A camera must look at pallets from the lower right of a moving carriage, and this arm carries it there. From the arm's upper corner at the carriage's nose, the camera bracket sits behind the arm on two M5 screws, level and 40 mm apart, centred 497 mm out and 845 mm down; the nose offers M5 threads along a line 38° from vertical, at 110 and 300 mm along it and 38 mm inward, and at 300 mm along and 132 mm inward. The upright edge of a cover panel runs down from the corner, stacks pass behind so nothing may reach more than 60 mm behind the mounting face, the carriage brakes sideways at 10 m/s², and ten are needed a year.

The camera hangs almost a metre from the corner, so the arm must be stiff for little weight. A channel folded from 3 mm 5052 aluminium does this with two bends.

Its 170 mm web lies in the plane of travel, where braking meets the sheet edgewise. Fore and aft a flat sheet would flutter. Flanges reaching 45 mm behind the mounting face raise the stiffness in that direction several hundred times, and stay inside the 60 mm limit.

The arm follows the 38° line of the threads. Its root is cut upright beside the cover panel, and its tip is cut upright and level round the camera's place. The flanges start beyond the root, so they clear the nose's supports, and end before the bracket, which needs a flat seat behind the web.

Five 5.5 mm holes take the M5 screws, three at the nose and two at the camera. Cut edges are broken by 0.3 mm.

The part in CadQuery (millimetres):

```python
"""Right camera arm. The upper corner at the nose lies at x = 315, z = -105; x runs outward, z up, and y backward from the mounting face."""

import math
import cadquery as cq

CLEAR = {3: 3.2, 4: 4.5, 5: 5.5, 6: 6.6, 8: 9, 10: 11, 12: 13.5, 16: 17.5, 20: 22}  # ISO 273
EDGE_BREAK = 0.3  # brushed onto the arm's cut edges, which hands and cables meet

PANEL_T = 3
YOKE_W = 630
YOKE_TOP = -105
CAMERA_SCREWS = ((-20, 0), (20, 0))
SPLAY, SPLAY_W, SPLAY_DEPTH, SPLAY_X, SPLAY_LOW = 38, 170, 45, 872, -980
SPLAY_SCREWS = ((110, 38), (300, 38), (300, 132))
SPLAY_FLANGES = {0: (60, 895), SPLAY_W: (225, 880)}
ARM_CAMERA_AT = (812, SPLAY_LOW + 30)
BEND_R = 4  # inside radius

SPLAY_FRAME = cq.Plane(
    origin=(YOKE_W / 2, 0, YOKE_TOP),
    xDir=(math.sin(math.radians(SPLAY)), 0, -math.cos(math.radians(SPLAY))),
    normal=(0, 1, 0),
)


def is_outline(e):
    """True for the sheet's outline on either face, not for edges through its thickness or the long bend lines."""
    through = abs(e.Length() - PANEL_T) < 0.01
    bend_line = e.Length() > 500 and e.Center().y < SPLAY_DEPTH - 1
    return not through and not bend_line


edge, long = 3 * PANEL_T, 1100

# the folded channel, along x
arm = (
    cq.Workplane("YZ")
    .polyline([
        (0, SPLAY_DEPTH), (0, -PANEL_T), (SPLAY_W, -PANEL_T), (SPLAY_W, SPLAY_DEPTH),
        (SPLAY_W - PANEL_T, SPLAY_DEPTH), (SPLAY_W - PANEL_T, 0), (PANEL_T, 0), (PANEL_T, SPLAY_DEPTH),
    ])
    .close()
    .extrude(long)
)
arm = arm.edges("|X").filter(lambda e: abs(e.Center().z) < 0.01).fillet(BEND_R)
arm = arm.edges("|X").filter(lambda e: abs(e.Center().z + PANEL_T) < 0.01).fillet(BEND_R + PANEL_T)

# the flanges stop short of the root and of the camera
for across, (start, end) in SPLAY_FLANGES.items():
    for a, b in ((0, start), (end, long)):
        arm = arm.cut(
            cq.Workplane(origin=(a, across - edge, -PANEL_T))
            .box(b - a, 2 * edge, SPLAY_DEPTH + PANEL_T, centered=False)
        )

# splayed into place and trimmed to the yoke and the outer limits
arm = cq.Workplane(obj=arm.val().moved(cq.Location(SPLAY_FRAME)))
arm = arm.intersect(
    cq.Workplane(origin=(YOKE_W / 2 + 0.5, -PANEL_T, SPLAY_LOW))
    .box(SPLAY_X - YOKE_W / 2 - 0.5, SPLAY_DEPTH + PANEL_T, -SPLAY_LOW, centered=False)
)
arm = arm.edges().filter(is_outline).chamfer(EDGE_BREAK)

# round holes stay as they are cut
arm = arm.cut(
    cq.Workplane(SPLAY_FRAME).pushPoints(SPLAY_SCREWS).circle(CLEAR[5] / 2).extrude(-PANEL_T)
)
arm = arm.cut(
    cq.Workplane("XZ").center(*ARM_CAMERA_AT).pushPoints(CAMERA_SCREWS).circle(CLEAR[5] / 2).extrude(PANEL_T)
)

result = arm
```
